To lower the load, the user of a hand pump turns a wheel that lets a ball off its seat. This part joins wheel and ball.

Positions are along the bore from the casting's outer face.
- Inside: a 12.2 mm smooth bore to 13.5 mm deep, then an M10 × 1 thread to 23 mm, with a 9 mm core that runs on to the ball.
- The 7 mm ball, when seated, has its outer side 26.1 mm deep. Oil at 63 MPa pushes it outwards over a 4.2 mm seat, with 873 N.
- Outside: the wheel's hub has a 10 mm bore and reaches from 10 to 21 mm. A 3 mm cross pin passes through it at 14.5 mm.
- Two turns must open the valve fully.
- Return oil flows round the inner end and must not leak out.
- Damp, gritty surroundings; 4,000 a year.

The ball would dent a soft end, so the screw is C45 with only its tip hardened. It is turned from both ends and zinc plated against damp, then baked.

The tip is 6 mm across, which leaves a 1.5 mm ring of space in the 9 mm core for returning oil. Next come 7.5 mm of M10 × 1 thread; two turns free the ball by 2 mm.

A 12.1 mm collar follows in the smooth bore. Its 9 mm groove takes a 2 mm O-ring, squeezed to 1.6 mm, or 20%. The seal is outside the seat, so it only sees return pressure. The outer shank is 9.96 mm for the hub, and its 3 mm cross hole is 40.6 mm from the tip. The total length of 47.1 mm ends level with the hub.

With nothing to stop it, the screw could come right out. The thread lets go after more than seven turns, and a user who keeps turning while the load sinks could be hit by the screw and a jet of oil. Telling users to stop at two is not enough, so a pin in the casting holds the screw in. The collar ends 20.4 mm from the tip, with a 9 mm neck from there to 26 mm, where the 9.96 mm shank begins. The casting's designer is asked for a 2 mm hole right across the bore, 2.5 mm below the outer face and 5.9 mm off the bore's axis. Once the screw is in, a 2 mm spring pin is driven into this hole. It clears the neck by 0.4 mm and stops the collar after 2.2 turns. When the valve is shut, the collar still covers the wall that the O-ring slides over in two turns, which keeps grit off it. The pin's hole must be deburred inside the bore, or it would cut the O-ring on its way in.

The model, in OpenSCAD:

```openscad
/*
Release screw.

z = 0 is the tip, which touches the seated ball, and z runs outwards.
Bore floors and WHEEL_AT count from the body's middle, 45 mm inside the casting's outer face.
*/

$fn = 96;

POINT = tan(31); // depth of a 118 degree drill point for each mm of radius
GROOVE_W = 2.65;
STEM_BORE = 12.2;
// [diameter, floor] of each step; each ball is tapped into its reamed seat before the valve is closed
RELEASE_BORE = [[STEM_BORE, 31.5], [9, 14], [4.2, 8]];
RELEASE_BALL = 7;

// Centre of a ball on the edge where step k of a bore narrows to the next.
function seated(steps, k, ball) =
    let (d = steps[k][0], floor_z = steps[k][1], hole = steps[k + 1][0])
    floor_z - (d - hole) / 2 * POINT + sqrt(ball * ball - hole * hole) / 2;

RELEASE_AT = seated(RELEASE_BORE, 1, RELEASE_BALL);
WHEEL_AT = 55;
HUB_L = 8;
WHEEL_WALL = 3;
WHEEL_PIN = 3;
WHEEL_PIN_AT = 4.5;
SCREW_AT = RELEASE_AT + RELEASE_BALL / 2;
SCREW_L = WHEEL_AT + HUB_L + WHEEL_WALL - SCREW_AT;
SCREW_FORM = [
    [2.7, 0], [3, 0.3], [3, 5], [4.3, 5], [5, 5.7], [5, 14.5],
    [6.05, 14.5], [6.05, 20.4], [4.5, 20.4], [4.5, 26],
    [4.98, 26], [4.98, SCREW_L - 0.5], [4.48, SCREW_L]
]; // the neck clears a pin in the casting, which stops the collar after 2.2 turns
// [root diameter, z from, z to] of the thread relief and the O-ring groove
SCREW_GROOVES = [
    [8.5, 12.5, 14.5],
    [9, 15.7, 15.7 + GROOVE_W]
]; // the thread runs out while the O-ring is still in its bore
SCREW_PIN_AT = WHEEL_AT + WHEEL_PIN_AT - SCREW_AT;

// Half section of a groove, open outwards.
module groove(d, z0, z1) {
    translate([d / 2, z0])
        square([30 - d / 2, z1 - z0]);
}

module screw() {
    difference() {
        rotate_extrude()
            difference() {
                polygon(concat(SCREW_FORM, [[0, SCREW_L], [0, 0]]));
                for (g = SCREW_GROOVES)
                    groove(g[0], g[1], g[2]);
            }
        translate([0, 0, SCREW_PIN_AT])
            rotate([0, 90, 0])
                cylinder(d = WHEEL_PIN, h = 20, center = true);
    }
}

screw();
```
